The rotor of a small outrunner motor needs a top that joins its shaft, magnet ring and propeller. Heights are from the motor's foot.

- Steel ring: 15.8 outside, 14.6 bore, from 2.7 to 8.1.
- Twelve magnets inside the ring, each 22.5° wide, evenly spaced, from 3.25 to 7.25. They must be held at their spacing while the adhesive cures.
- Shaft: 1.5 mm, with a knurled 2.03 mm collar from 8.5 to 10.5 and a 2.8 mm flange just below it.
- Propeller: sits at 10.5 and is held by two M2 screws, 5 mm apart, that reach down to 8.5.
- Fixed coils end at 7.9, within 5.5 mm radius.

It turns at 50,000 rpm under load and, on a full pack, 84,000 without. Peak torque is 15 mN·m. The coils are cooled only by air drawn through the rotor. Quantity: 8,000 a year.

At these speeds the ring and propeller must run true to the shaft, so I turn the spigot and shaft bore in one chucking, from 6061-T6 bar.

The 14.63 mm spigot presses into the 14.6 mm ring and centres it. The 2.0 mm bore presses on the knurled collar until the flange stops it. The middle is 2 mm thick, which gives the propeller screws their full thread, and its underside clears the coils by 0.6 mm.

For cooling, eight windows are milled between radius 4.4 and 6.7, leaving spokes 0.9 mm wide. Peak torque loads them lightly: 15 mN·m at 4.4 mm is 3.4 N over eight spokes. Their corners have 0.6 mm radii.

The spigot's lower edge is cut into a comb of twelve teeth, 0.8 mm wide and 0.8 mm long. Each fits the gap of about 0.9 mm between two magnets and spaces them without a jig.

CAD program (CadQuery, mm):

```python
"""Bell cap."""

import math
import cadquery as cq

M2 = 2
MOTOR_H = 10.5
STATOR_H = 4
STATOR_Z = 3.25
BELL_D, BELL_BORE, BELL_Z, BELL_H, BELL_FIT = 15.8, 14.6, 2.7, 5.4, 0.03
MAGNETS = 12
MAGNET_ANGLE = 22.5
COMB_W, COMB_L = 0.8, 0.8  # the cap's teeth, which space the magnets
CAP_FLOOR, CAP_RECESS_D, CAP_RIM_H, CAP_EDGE, CAP_SEAT_D, CAP_BORE = 8.5, 13.4, 0.9, 0.4, 9.2, 2
CAP_SPOKES, CAP_SPOKE_W, CAP_WINDOW_R, CAP_WINDOW_CORNER = 8, 0.9, 4.4, 0.6
LEAD_IN, BORE_LEAD_IN, BORE_LEAD_ANGLE = 0.2, 0.3, 60
PROP_SCREW_PITCH = 5
SIDES = (1, -1)
PROP_HOLES = [(s * PROP_SCREW_PITCH / 2, 0) for s in SIDES]


def cap_windows():
    return (
        cq.Sketch()
        .circle(CAP_RECESS_D / 2)
        .circle(CAP_WINDOW_R, mode="s")
        .parray(CAP_RECESS_D / 2, 0, 360, CAP_SPOKES)
        .rect(CAP_RECESS_D / 2, CAP_SPOKE_W, mode="s")
        .reset()
        .vertices()
        .fillet(CAP_WINDOW_CORNER)
        .reset()
    )


def comb_gaps():
    return (
        cq.Sketch()
        .circle(BELL_D / 2 + 1)
        .circle(CAP_RECESS_D / 2 - 1.2, mode="s")
        .parray(BELL_D / 2, (MAGNET_ANGLE + 360 / MAGNETS) / 2, 360, MAGNETS)
        .rect(BELL_D / 2, COMB_W, mode="s")
        .reset()
    )


BELL_TOP = BELL_Z + BELL_H
CAP_Z = STATOR_Z + STATOR_H
SPIGOT_R = (BELL_BORE + BELL_FIT) / 2
COMB_Z = CAP_Z - COMB_L
CAP_PROFILE = [(SPIGOT_R - LEAD_IN, COMB_Z), (SPIGOT_R, COMB_Z + LEAD_IN), (SPIGOT_R, BELL_TOP), (BELL_D / 2, BELL_TOP), (BELL_D / 2, BELL_TOP + CAP_RIM_H - CAP_EDGE),
               (BELL_D / 2 - CAP_EDGE, BELL_TOP + CAP_RIM_H), (CAP_SEAT_D / 2, MOTOR_H)]

mouth = CAP_BORE / 2 + BORE_LEAD_IN * math.tan(math.radians(BORE_LEAD_ANGLE / 2))
cap = (
    cq.Workplane("XZ")
    .polyline([*CAP_PROFILE, (CAP_BORE / 2, MOTOR_H), (CAP_BORE / 2, CAP_FLOOR + BORE_LEAD_IN), (mouth, CAP_FLOOR), (CAP_RECESS_D / 2, CAP_FLOOR), (CAP_RECESS_D / 2, COMB_Z)])
    .close()
    .revolve(360, (0, 0, 0), (0, 1, 0))
    .cut(cq.Workplane("XY").placeSketch(cap_windows()).extrude(MOTOR_H))
    .cut(cq.Workplane("XY").placeSketch(comb_gaps()).extrude(CAP_Z))
    .cut(cq.Workplane("XY").pushPoints(PROP_HOLES).circle(M2 / 2).extrude(MOTOR_H))
)

result = cap
```
